The drive sprocket of a crawler mower needs a second support on its outboard side, and this part holds the 20 mm pin that the sprocket's outer bearing runs on. Taking the sprocket's axis as datum, the part stands upright against the outer edge of a 6 mm foot whose underside lies 130 mm below. Three M8 bolts hold the foot down from above, at 0 and 82 mm to either side and 19 mm inboard of the part's inner face. Two ribs on the foot brace that face; they start 55 mm either side of the axis and lean inward by 9 degrees. The track's inner side curves overhead at a radius of 90 mm. The pin brings up to 950 N in any direction across the axis, amid mud and clippings. Yearly need: 1,200.

One flat laser-cut plate does this job: 6 mm S235, welded to pin, foot and ribs, then powder coated. Round the pin it is a disc of 41 mm radius, well inside the track's 90 mm curve. From there it widens to 124 mm at the foot.

The middle foot bolt sits behind the plate, where a closed plate would hide it. An arch 78 mm wide and 60 mm high opens the way to it from outside. The two legs left are 23 mm wide at the foot, and the ribs stand against them.

With 950 N sideways at the pin, each leg takes 475 N in shear plus about 940 N along its length. That comes to roughly 35 MPa in the plate's own plane, so the legs could be slimmer, but they also have to give the ribs a footing. The pin's hole is 20.2 mm, so the pin slides in before welding.

The model, in build123d:

```python
"""Support plate. The arch outside the sprocket; the origin is on the sprocket's axis, in its inner face."""

from math import atan2, cos, degrees, radians, sin
from build123d import *

LEVER_T = 6
BEARING_D = 20
SPROCKET_Z = 299
BEAM_Z = 157
SUPPORT_R = 41
SUPPORT_BASE = 124
ARCH_W = 78
ARCH_Z = 229
PAD_T, SHIM_T = 10, 2
FOOT_Z = BEAM_Z + PAD_T + SHIM_T
RIB_LEAN = degrees(atan2(SUPPORT_BASE / 2 - SUPPORT_R, SPROCKET_Z - FOOT_Z))
CUT = Mode.SUBTRACT


def polar(r, angle, centre=(0, 0)):
    return centre[0] + r * cos(radians(angle)), centre[1] + r * sin(radians(angle))


def side(y):
    """The plane for a side view at y; it extrudes toward -y."""
    return Plane.XZ.offset(-y)


foot = FOOT_Z - SPROCKET_Z
shoulder = polar(SUPPORT_R, RIB_LEAN)
with BuildPart() as plate:
    with BuildSketch(side(0)):
        Polygon((-SUPPORT_BASE / 2, foot), (SUPPORT_BASE / 2, foot), shoulder, (-shoulder[0], shoulder[1]), align=None)
        Circle(SUPPORT_R)
        with Locations((0, ARCH_Z - SPROCKET_Z - ARCH_W)):
            SlotOverall(2 * ARCH_W, ARCH_W, rotation=90, mode=CUT)
        Circle(BEARING_D / 2 + 0.1, mode=CUT)
    extrude(amount=-LEVER_T)

result = plate.part
```
